We need the moving iron of a contactor's DC magnet. It rides on a rocking shaft and swings down 10° to close. Dimensions are from the shaft's axis and the magnet's centre line, closed.

- Shaft: 20 mm square tube, top face 10 mm up, with screw holes for M6 at 16 mm each side.
- Pole: 60 mm disc centred 105 mm ahead. Its boss, 27 mm across and 6 high, must enter the armature for extra pull. Two brass pins with 4 mm shanks, 23 mm each side of the boss's axis, hold a 0.5 mm gap.
- Yoke: 70 mm wide, 52 to 60 ahead; a 56 mm lip continues it to 34.
- Rubber stop above, 81 ahead, between cheeks 77 mm apart.
- Two M8 screws with 13 mm heads, 16 each side and 20 ahead, must pass down through it when open.

Contacts and return spring resist with 8.4 N m. The magnet has little pull to spare. 2.5 million cycles; 2,000 a year.

Pull is scarce, so the plate must carry flux well. It is 6 mm S235, laser-cut, drilled and tapped, then annealed, because cutting and cold work make iron harder to magnetise.

It reaches 140 mm ahead, 5 mm past the pole disc. The nose is 70 mm wide. From the eye's front edge back it is 74 for more iron, which leaves 1.5 mm to each cheek.

The 29 mm eye gives the boss 1 mm all round. As the plate lifts off the boss it also moves back about 0.7 mm, so the eye sits 0.2 mm forward to share that out. A countersink to 31 mm underneath keeps the pull rising as the boss enters.

Two 17 mm holes pass the M8 screws. They lie behind the yoke's lip, out of the main flux path. This is the weakest section in bending: 80 N at the pole x 82.5 mm on 40 x 6 mm gives 28 MPa.

M6 threads in the plate take screws from inside the tube.

CAD program (FreeCAD, mm):

```python
"""Armature.

x is from the magnet's centre line and y from the shaft's axis, negative ahead.
z is from the underside, which lies on the tube's top face, 10 mm above the shaft's axis.
Only SHAFT_Y and MAGNET_Y are from the centre line of the contactor's mounting bar.
"""

import FreeCAD as App
import Part
from FreeCAD import Vector

SHAFT_Y = 15
MAGNET_Y = -90
YOKE_BOLTS = (-16, 16)
ARMATURE_NOSE, ARMATURE_T, ARMATURE_Y = 70, 6, (-140, 12)
ARMATURE_W = 74  # from the eye's front edge back, where it carries the flux
ARMATURE_EYE, EYE_LEAD, ARMATURE_BOLTS = 29, 0.2, (-16, 16)  # the eye swings down over the pole boss
EYE_Y = MAGNET_Y - SHAFT_Y - EYE_LEAD
EYE_SINK = 31  # countersunk from below, so the pull keeps rising as the boss enters
KEY_HOLE_Y, KEY_HOLE_D = -22.5, 17  # the magnet's foot bolts and their key go down through the armature
RESIDUAL_X = 23
RESIDUAL_D = 4
RESIDUAL_SPOTS = [(side * RESIDUAL_X, MAGNET_Y - SHAFT_Y) for side in (-1, 1)]


def holes(spots, diameter):
    """Cylinders for holes through all of the armature."""
    return [Part.makeCylinder(diameter / 2, ARMATURE_T + 2, Vector(x, y, -1)) for x, y in spots]


def armature_blank():
    """The armature before its eye is countersunk."""
    front, rear = ARMATURE_Y
    side = [(ARMATURE_NOSE / 2, front), (ARMATURE_W / 2, EYE_Y - ARMATURE_EYE / 2), (ARMATURE_W / 2, rear)]
    corners = side + [(-x, y) for x, y in side[::-1]]
    points = [Vector(x, y, 0) for x, y in corners]
    face = Part.Face(Part.makePolygon(points + points[:1]))
    armature = face.extrude(Vector(0, 0, ARMATURE_T))

    # round the upright edges at the front and rear corners
    upright = [e for e in armature.Edges if e.BoundBox.ZLength > ARMATURE_T / 2]
    ends = [e for e in upright if min(abs(e.CenterOfMass.y - y) for y in ARMATURE_Y) < 0.01]
    armature = armature.makeFillet(2, ends)

    return armature.cut(
        holes([(0, EYE_Y)], ARMATURE_EYE)
        + holes([(x, KEY_HOLE_Y) for x in YOKE_BOLTS], KEY_HOLE_D)
        + holes([(x, 0) for x in ARMATURE_BOLTS], 6)
        + holes(RESIDUAL_SPOTS, RESIDUAL_D)
    )


blank = armature_blank()
# a 90 degree countersink is as deep as its radius
countersink = Part.makeCone(EYE_SINK / 2, 0, EYE_SINK / 2, Vector(0, EYE_Y, 0))

result = blank.cut(countersink)
Part.show(result)
```
